Roll control of a survey drone: a movable surface at the rear of each outer wing. Two per aircraft, 200 a year.

Measure along the hinge line from the bay's inner end, in mm.

- The bay is 791.8 long. Bearings and closing plates take 3.5 at each end. Its ends run fore and aft, 3.8° off square to the hinge.
- It turns ±20° on a 4 mm carbon rod that must slide in and out dry.
- A third bearing stands halfway along: a lug of radius 5.5 round the rod, with a bush 4 long.
- The trailing edge is 56 behind the hinge. The wing is 16 to 17 deep at the hinge along the whole bay.
- A fixed web stands 10 ahead of the hinge.
- A control horn is fixed underneath, 325 from the inner end. It passes up to 0.35 N m.
- Keep it light, to spare the servo. Sun and rain.

The wing is almost equally deep along the hinge, so one constant section fits from end to end. That allows a hollow ASA profile, sawn to 784.8 mm with slanted ends. Only the middle needs milling, and the surface is then painted.

The nose is round about the hinge with a radius of 8.3 mm. It fills the wing's depth and keeps the same 1.7 mm gap to the fixed web at every angle. From there the section tapers over 56 mm to a 2 mm trailing edge.

Walls are 0.8 mm. Two upright webs and the hollow nose make closed cells, which hold the surface against twist between horn and ends. The rod's 4.2 mm bore runs through the middle of the nose, held by the material left between two nose cells, so it is part of the profile and needs no drilling.

A slot 6 mm wide, open from the nose to 7 mm behind the hinge, clears the middle lug and its 4 mm bush.

CAD program (CadQuery, mm):

```python
"""Aileron."""

import math
import cadquery as cq

TIP = 1880
TRAIL_SWEEP = -0.067
FLAP = (1090, TIP)  # span of the control surface
SKIN = 1
FLAP_CHORD = 56
FLAP_NOSE = 8.3
FLAP_WALL = 0.8
FLAP_GAP = 3.5
HINGE_D = 4
HINGE_PLAY = 0.2
HINGE_SLOT = (6, 7)


def spread(start, end, step):
    count = max(round(abs(end - start) / step), 1)
    return [start + (end - start) * k / count for k in range(count + 1)]


def flap_profile():
    """Outline and hollows, in (aft, up)."""
    def wedge(nose, end, edge):
        lean = math.asin((nose - edge) / end)
        arc = [(nose * math.cos(a), nose * math.sin(a)) for a in (math.pi / 2 - lean, 1.5 * math.pi + lean)]
        return [*arc, (end, -edge), (end, edge)]

    def half(y):
        return FLAP_NOSE * 1.008 - (FLAP_NOSE * 1.008 - SKIN) * y / FLAP_CHORD - FLAP_WALL

    def cell(start, end):
        return [(start, -half(start)), (end, -half(end)), (end, half(end)), (start, half(start))]

    def nose_cell(side):
        ring = [(r, a) for r, turns in ((FLAP_NOSE - FLAP_WALL, spread(1.45, 3.08, 0.2)), (HINGE_D / 2 + 1, spread(2.99, 0.15, 0.3))) for a in turns]
        return [(y, side * z) for y, z in ((web, 0.45), (web, half(web)), *((r * math.cos(a), r * math.sin(a)) for r, a in ring))]

    web = HINGE_SLOT[1] + 0.5
    return wedge(FLAP_NOSE, FLAP_CHORD, SKIN), [cell(web + FLAP_WALL, 26), cell(26 + FLAP_WALL, 50), nose_cell(1), nose_cell(-1)]


hinge_long = (FLAP[1] - FLAP[0]) * math.hypot(1, TRAIL_SWEEP)
start, end = FLAP_GAP, round(hinge_long, 1) - FLAP_GAP
outline, hollows = flap_profile()

profile = (
    cq.Workplane("YZ", origin=(-10, 0, 0))
    .moveTo(*outline[0])
    .threePointArc((-FLAP_NOSE, 0), outline[1])
    .lineTo(*outline[2])
    .lineTo(*outline[3])
    .close()
)
for hollow in hollows:
    profile = profile.polyline(hollow).close()
surface = profile.moveTo(0, 0).circle((HINGE_D + HINGE_PLAY) / 2).extrude(end + 20)

# ends swept with the trailing edge
swept = [(x + TRAIL_SWEEP * y, y) for x, y in ((start, -20), (end, -20), (end, 70), (start, 70))]
surface = surface.intersect(cq.Workplane("XY").polyline(swept).close().extrude(15, both=True))

slot = (
    cq.Workplane("XY")
    .box(HINGE_SLOT[0], 30, 30)
    .translate(((start + end) / 2, HINGE_SLOT[1] - 15, 0))
)
result = surface.cut(slot)
```
